- Outer face of a toy tank's wheel, and the piece that joins the wheel to its axle.
- Frame: z along the axle, outward from the wheel's mid-plane.
- Axle: steel hexagon, 7 mm across flats, from z −20.5 to −12.5, with an M3 thread in its end for an 8 mm pan-head screw (head 5.6 across), driven from outside.
- Two wheel plates lie back to back, with floors from z −1.5 to 1.5 and a centre hole of 11.3 mm. Three 2.6 × 10 screws come through them from the inner side on a 21 mm radius.
- The outer plate has a round recess, 57.4 mm across, with its floor at z 19.
- Loads: 0.25 N m when the motor stalls; 32 N across the axle at the mid-plane.
- 200,000 a year; scuffs against walls.

One piece can be trim, hub and clamp at once, which saves a separate hub on every wheel. I mould it in ABS.

The hub is a long post that reaches through the plates to z −20.5. Its hexagonal socket is 7.05 mm across flats and 8 deep. At stall the half faces carry about 2.5 MPa. The wall at the hexagon's corners is only 0.9 mm at the mouth and 1.1 at the bottom, but 32 N acting 12.5 mm from the socket's end bends the hub with about 5 MPa.

Above the socket a 2.2 mm floor takes the M3 screw's head, at the bottom of a well that opens outward. One screw therefore removes the wheel.

Three bosses reach down to the plates' floor at z 1.5, so their screws pull both plates and the cover together. The rim, 57 mm across, sits in the recess.

The face is dished to z 16.5, behind the rim, and five raised spokes stiffen its 1.6 mm wall. The five windows between them lighten it.

CAD program (FreeCAD, mm):

```python
"""Wheel cover. Five-spoke cover. Its hub takes the axle, and its bosses take the screws that close the wheel."""

import FreeCAD as App
import Part
from FreeCAD import Vector
from math import cos, radians, sin, sqrt, tan

WALL = 1.6
PIN_DRAFT = 0.6
PILOT = 2.05
BOSS_D = 5.2
PLATE_FLOOR = 1.5
FLANGE_Z = 19
WHEEL_SCREWS = 3
WHEEL_SCREW_R = 21
COVER_R, COVER_DISH_Z, SPOKES, HUB_D, HUB_END = 28.5, 16.5, 5, 10.6, -20.5
HEX_AF, HEX_L, HUB_FLOOR = 7, 8, 2.2
SIDES = (1, -1)


def polar(r, angle):
    return r * cos(radians(angle)), r * sin(radians(angle))


def over(half):
    """An outline from its half on the +y side."""
    return half + [(x, -y) for x, y in reversed(half) if y]


def flip(points, sx=1, sy=1):
    return [(sx * x, sy * y) for x, y in points]


def anticlockwise(points):
    return points if sum(a[0] * b[1] - a[1] * b[0] for a, b in zip(points, points[1:] + points[:1])) > 0 else points[::-1]


def inset(points, by):
    """The outline with every edge moved inward."""
    points, moved = anticlockwise(points), []
    for before, corner, after in zip(points[-1:] + points[:-1], points, points[1:] + points[:1]):
        a = (Vector(*corner, 0) - Vector(*before, 0)).normalize()
        b = (Vector(*after, 0) - Vector(*corner, 0)).normalize()
        reach = by / (1 + a.dot(b))
        moved.append((corner[0] - (a.y + b.y) * reach, corner[1] + (a.x + b.x) * reach))
    return moved


def prism(points, z0, z1, lean=0.0):
    """The outline at z0, extruded to z1 and drafted toward z1."""
    foot = [Vector(x, y, z0) for x, y in anticlockwise(points)]
    head = [Vector(x, y, z1) for x, y in inset(points, abs(z1 - z0) * tan(radians(lean)))]
    outlines = [foot, head] + [[foot[i - 1], foot[i], head[i], head[i - 1]] for i in range(len(foot))]
    faces = [Part.Face(Part.makePolygon(outline + outline[:1])) for outline in outlines]
    return Part.Solid(Part.Shell(faces))


def rib(points, root, tip, lean=PIN_DRAFT):
    """A rib that has this outline at its tip and thickens toward its root."""
    return prism(inset(points, -abs(tip - root) * tan(radians(lean))), root, tip, lean)


def post(at, d, root, tip, lean=PIN_DRAFT):
    """A boss or core pin that is d across at its tip and thickens toward its root."""
    h, base, way = abs(tip - root), Vector(*at, tip), Vector(0, 0, root - tip)
    if lean:
        return Part.makeCone(d / 2, d / 2 + h * tan(radians(lean)), h, base, way)
    return Part.makeCylinder(d / 2, h, base, way)


def rod(at, d, z0, z1):
    return post(at, d, z0, z1, 0)


def boss(at, joint, root):
    return post(at, BOSS_D, root, joint)


def pilot(at, joint, end):
    """A cored hole for a thread-forming screw; it tapers through its size 6 below the mouth."""
    return post(at, PILOT + 2 * (6 - abs(end - joint)) * tan(radians(PIN_DRAFT)), joint - (1 if end > joint else -1), end)


def round_wheel(shape, count):
    return [shape.rotated(Vector(0, 0, 0), Vector(0, 0, 1), 360 * k / count) for k in range(count)]


def cover_well():
    return post((0, 0), 6, FLANGE_Z + 2, HUB_END + HEX_L + HUB_FLOOR)


dish, rim = COVER_DISH_Z, FLANGE_Z + 0.1
lip = Part.Arc(Vector(COVER_R, 0, rim), Vector(COVER_R - 1.6, 0, rim + 2.2), Vector(COVER_R - 4, 0, rim + 2)).toShape()
section = Part.makePolygon([Vector(x, 0, z) for x, z in [
    (COVER_R - 4, rim + 2), (23.6, rim), (22.4, rim), (21.4, dish), (0, dish), (0, dish - WALL), (24.6, dish - WALL),
    (25.6, rim), (COVER_R, rim)]])
cover = Part.Face(Part.Wire([lip] + section.Edges)).revolve(Vector(0, 0, 0), Vector(0, 0, 1), 360)

cover = cover.fuse([post((0, 0), HUB_D - 0.4, dish - 1, HUB_END), post((0, 0), 9.6, dish - 1, rim + 1, 5)]).removeSplitter()
for s in SIDES:
    spoke = prism(flip([(4, 0.9), (22.6, 3.9), (22.4, 6.2), (4, 2.9)], 1, s), dish - 0.5, rim + 0.3, 8)
    cover = cover.fuse(round_wheel(spoke, SPOKES)).removeSplitter()
cover = cover.fuse(round_wheel(prism(over([(10, 0.6), (22.6, 1.7)]), dish - 0.5, rim - 0.6, 5), SPOKES)).removeSplitter()
cover = cover.cut(round_wheel(prism(over([(-8, 1.3), (-18, 4.8)]), dish - WALL, dish), SPOKES)).removeSplitter()

screws = [polar(WHEEL_SCREW_R, 360 * k / WHEEL_SCREWS) for k in range(WHEEL_SCREWS)]
cover = cover.fuse([boss(at, PLATE_FLOOR, dish - 1) for at in screws]).removeSplitter()
cover = cover.cut([pilot(at, PLATE_FLOOR, dish - WALL) for at in screws])

socket = [polar((HEX_AF + 0.05) / sqrt(3), 60 * k) for k in range(6)]
cover = cover.cut([cover_well(), rib(socket, HUB_END, HUB_END + HEX_L), rod((0, 0), 3.3, HUB_END, 0)])

result = cover.removeSplitter()
Part.show(result)
```
